A delivery robot's goods bay is closed by a curved door that turns 120 degrees about an upright axis. Design the door's visible panel. Radii are from that axis, heights from the floor, in mm.

- It is held between two flat rings: the lower one's top is at 481, the upper one's underside at 858. The upper ring rests on the panel and has 1 of play upward. Both have M3 threads at radius 184, at ±15 and ±45 degrees from the panel's middle.
- The door frame's inner face lies at radius 198; its opening spans about ±50 degrees and must be covered.
- Inside, the bay's edges reach out to radius 187.2 at height 491 and 190.5 at 849; between those heights the panel passes round them. Elsewhere the bay's wall reaches 174.5.
- A hand may push its edge with 62 N.
- Guests see it from close by; wiped daily, 2,000 a year.

Guests push on this panel and look at it closely, so I take polycarbonate from a polished mould. The outer face has a radius of 195, which leaves 3 mm to the frame. A 3 mm wall puts the inner face at 192, still 1.5 clear of the bay's edge at its widest. A half angle of 56 degrees laps about 6 degrees behind the frame on each side.

Top and bottom turn inward as flanges to radius 178. They stiffen the long edges and take the screws, and they pass above and below the bay's edges. The panel is 377 mm high and fills the space between the rings; its shrinkage may stray by 0.1%, or 0.4 mm, which the upper ring's play takes up. Each flange seats on a flat land out to radius 187 and then falls back 0.3, so that it bears under the screws.

The mould opens radially, through the panel's middle. The eight 3.4 mm holes lie across that direction, so they are drilled in a jig afterwards, which saves slides.

The part in CadQuery (millimetres):

```python
"""Door leaf. Z is the door's axis, with its zero at the lower ring's top, 481 above the floor; X points through the panel's middle."""

import math
import cadquery as cq

WALL = 3
COVE = 1  # radius in the inside corners of mouldings
DOOR_R = 195
LEAF_HALF = 56
PLATE = 4
CLEAR = {2: 2.4, 3: 3.4, 4: 4.5, 5: 5.5, 6: 6.6, 8: 9}  # ISO 273 clearance holes
RING_Z = (477, 858)
LEAF_H = RING_Z[1] - RING_Z[0] - PLATE
LEAF_IN = 178
LEAF_SCREW_R = 184
LEAF_SCREW_ANGLES = (-45, -15, 15, 45)


def polar(radius, angle):
    return radius * math.cos(math.radians(angle)), radius * math.sin(math.radians(angle))


def leaf_moulding():
    """Wall and two stiffening flanges; each has a land that seats on its ring, and only 1 degree of draft under the washers."""
    land, fall = LEAF_SCREW_R + 3, 0.3
    low = [(DOOR_R - WALL, WALL + fall / 2), (LEAF_IN, WALL - fall / 2), (LEAF_IN, 0), (land, 0), (DOOR_R, fall)]
    return (
        cq.Workplane("XZ")
        .polyline(low + [(r, LEAF_H - z) for r, z in low[::-1]])
        .close()
        .revolve(2 * LEAF_HALF, (0, 0, 0), (0, 1, 0))
        .rotate((0, 0, 0), (0, 0, 1), -LEAF_HALF)
        .edges(cq.selectors.RadiusNthSelector(2))  # the wall's inside corners
        .fillet(COVE)
    )


screw_holes = (
    cq.Workplane("XY")
    .pushPoints([polar(LEAF_SCREW_R, a) for a in LEAF_SCREW_ANGLES])
    .circle(CLEAR[3] / 2)
    .extrude(LEAF_H)
)

result = leaf_moulding().cut(screw_holes)
```
